Behind the brake of a hollow robot joint lie an encoder board and a magnetic ring that need a cover, with wires passing close by. The brake's back face, the datum, is 120 mm across and has two M3 threads 54.5 mm from the axis, at 175° and 355°. Plugs must reach three sockets from behind: motor and brake at 45 mm radius, at 320° and 288°, and encoder at 40 mm radius, at 72°. The motor's socket is 8.6 mm square and stands 6 mm high; the brake's is 6 by 7.4 mm and stands 11.5 mm high. All angles run anticlockwise as seen from the joint's front. The spinning shaft ends 8 mm behind the datum and has a 37 mm bore. Through it runs a slowly turning tube, 34.9 mm outside and 32.5 mm inside, which ends at 12 mm; it must never touch the shaft, nor its edge the wires. A hundred a year are needed, dry and unloaded.

Three windows, two screw posts and a stepped collar would need a costly mould for 100 pieces a year. Sintered PA12 needs no tool, insulates and is tough enough, so I print it.

The cap is a 120 mm cup with 2 mm walls, 11.5 mm high, which clears the shaft's end by 1.5 mm. Two 14 mm round windows and one of 10 by 16 mm open over the sockets.

The collar in the middle does the guarding. Its 36.1 mm bore leaves the tube 0.6 mm all round, while the shaft leaves 1.0 mm, so a tube pushed aside meets the cap first. The screw holes let the cap sit 0.3 mm off centre, which would leave only 0.1 mm of that lead, so its rim must be set flush with the brake's all round before the screws are tightened. Behind the tube's end the collar narrows to a 27.9 mm lip with chamfered edges. The lip stands 2.3 mm inside the tube's bore and holds the wires off its edge. The screw heads sink into the posts, on 3 mm of nylon.

The model, in FreeCAD:

```python
"""Medium encoder cap. z = 0 is the brake's back face, and the cap reaches backward from there, to z = -14.5."""

import FreeCAD as App
import Part
from FreeCAD import Vector
import math

CAP_ANGLES = (175, 355)
BOARD_ANGLE, MOTOR_PLUG_ANGLE, BRAKE_PLUG_ANGLE = 72, 320, 288

shaft_d = 45
stator_d, gap_d = 106, 74
brake_d = 120
tube_d = 34.925
plug_pcd = (stator_d + gap_d) / 2

CAP_H, CAP_WALL, CAP_BOSS, CAP_EAR = 11.5, 2, 3, 3
BOARD_OUT = 12
ENCODER_PLUG_Y = 5.5
UP = Vector(0, 0, 1)


def polar(pcd, angle):
    return pcd / 2 * math.cos(math.radians(angle)), pcd / 2 * math.sin(math.radians(angle))


def bolt_circle(pcd, angles, z):
    return [Vector(*polar(pcd, a), z) for a in angles]


def contour(*points):
    """A closed half section in the XZ plane, from (diameter, z) or (diameter, z, chamfer)."""
    plain, out = [Vector(p[0] / 2, 0, p[1]) for p in points], []
    for k, (p, here) in enumerate(zip(points, plain)):
        beside = (plain[k - 1], plain[(k + 1) % len(plain)])
        out += [here + (other - here).normalize() * p[2] for other in beside] if len(p) > 2 else [here]
    return out


def turned(section):
    face = Part.Face(Part.makePolygon(section + section[:1]))
    return face.revolve(Vector(0, 0, 0), UP, 360)


screws = bolt_circle(brake_d - 11, CAP_ANGLES, -CAP_H)
lip, bore, boss = tube_d - 7, tube_d + 1.2, tube_d + 7

cap = turned(contour((brake_d, 0), (brake_d, -CAP_H, 1), (boss, -CAP_H), (boss, -CAP_H - CAP_BOSS), (lip, -CAP_H - CAP_BOSS, 0.6), (lip, -CAP_H - 1, 0.6), (bore, -CAP_H - 1),
                     (bore, CAP_WALL - CAP_H, 0.5), (brake_d - 2 * CAP_WALL, CAP_WALL - CAP_H), (brake_d - 2 * CAP_WALL, 0)))
cap = cap.multiFuse([Part.makeCylinder(5, CAP_H, p, UP) for p in screws]).removeSplitter()

holes = [Part.makeCylinder(3.6 / 2, CAP_H, p, UP) for p in screws]
counterbores = [Part.makeCylinder(6.6 / 2, CAP_H - CAP_EAR, p, UP) for p in screws]
plugs = [Part.makeCylinder(14 / 2, CAP_WALL, p, UP)
         for p in bolt_circle(plug_pcd, (MOTOR_PLUG_ANGLE, BRAKE_PLUG_ANGLE), -CAP_H)]

encoder_plug = Part.makeBox(10, 16, CAP_WALL, Vector(shaft_d / 2 + BOARD_OUT + ENCODER_PLUG_Y - 5, -8, -CAP_H))
encoder_plug.rotate(Vector(0, 0, 0), UP, BOARD_ANGLE)

for tool in holes + counterbores + plugs + [encoder_plug]:
    cap = cap.cut(tool)

result = cap.removeSplitter()
Part.show(result)
```
